On frameless windows a cleaning robot must notice the edge before it drives off. In each corner a feeler rests on the glass, drops past the edge and frees a light gate. Design that feeler. Heights are above the glass.

- It slides in a bracket: a hole of 10 mm from 1.5 to 3.3 mm, then a bore of at least 11.4 mm up to 18 mm.
- At 18 mm the chassis closes the bore, with a hole of 3 mm in the middle. Round it a locating ring, 7.2 mm inside, reaches down into the bore to 16.8 mm.
- The gate's slot, 3 mm wide, reaches from 23.8 to 27.8 mm. It must be blocked on the glass and free after the drop.
- Travel: 3 mm down, 1 mm up.
- Spring: 5 mm outside, 0.35 mm wire, 1 N at about 14 mm long, bearing on the chassis.
- After a drop it must climb back onto the glass as the robot reverses.
- It slides on wet glass all its life. 120,000 are needed a year.

Acetal slides well on wet glass and in its bracket without grease, and at 120,000 a year moulding is the cheap way to make it.

The climb back shapes the tip. After the drop the tip hangs 3 mm below the glass, so the edge must meet a slope there. The cone is 4 mm high and rises at about 44 degrees, which turns the robot's push into lift. Its point is rounded to slide.

The body is 9.5 mm thick, with 0.25 mm of play all round in the 10 mm hole. A collar of 11.2 mm starts at 6.3 mm and lands on the bracket's floor at 3.3 mm, after exactly 3 mm. Upward, a shoulder at 17 mm meets the chassis after 1 mm.

The spring sits in a ring-shaped pocket whose floor is at 4.2 mm, which makes it 13.8 mm long. A 2.4 mm stem reaches 26.5 mm, well into the gate. After the drop it ends at 23.5 mm, just below the slot. The collar has a flat for the gate mark, which would otherwise rub in the bore.

CAD program (OpenSCAD, mm):

```openscad
// Edge plunger. Its cone is 1 taller than its drop, so it climbs back onto the glass at 44 degrees, even when the robot's soft tracks are squeezed and it rides a little lower.

$fn = 96;
eps = 0.01;

SKIRT_Z = 18;
FOOT_Z = 1.5;
FOOT_T = 1.8;
PLUNGER_D = 9.5;
PLUNGER_OUT = 3;
PLUNGER_IN = 1;
PLUNGER_CONE = 4;
PLUNGER_SEAT = 4.2;
STEM_D = 2.4;
STEM_Z = 26.5;
COLLAR_D = 11.2;
COLLAR_T = 1.2;
COLLAR_FLAT = 5;  // the flat keeps the gate's vestige off the bracket's bore
DOME_R = 1.45;

r = PLUNGER_D / 2;
collar = FOOT_Z + FOOT_T + PLUNGER_OUT;
shoulder = SKIRT_Z - PLUNGER_IN;

// rounded tip, from the axis out to a radius of 1
dome_steps = 16;
dome = [for (i = [0 : dome_steps])
    let (a = asin(1 / DOME_R) * i / dome_steps)
    [DOME_R * sin(a), DOME_R * (1 - cos(a))]];

module profile() {
    polygon(concat(dome, [
        [r - 0.05, PLUNGER_CONE],
        [r, collar],
        [COLLAR_D / 2, collar],
        [COLLAR_D / 2, collar + COLLAR_T],
        [2.95, collar + COLLAR_T],
        [2.8, PLUNGER_SEAT],
        [1.8, PLUNGER_SEAT],
        [1.65, shoulder],
        [STEM_D / 2 + 0.1, shoulder],
        [STEM_D / 2, STEM_Z - 0.3],
        [STEM_D / 2 - 0.3, STEM_Z],
        [0, STEM_Z]
    ]));
}

module plunger() {
    difference() {
        rotate_extrude() profile();
        translate([COLLAR_FLAT, -COLLAR_D / 2, collar - eps])
            cube([COLLAR_D, COLLAR_D, COLLAR_T + 2 * eps]);
    }
}

plunger();
```
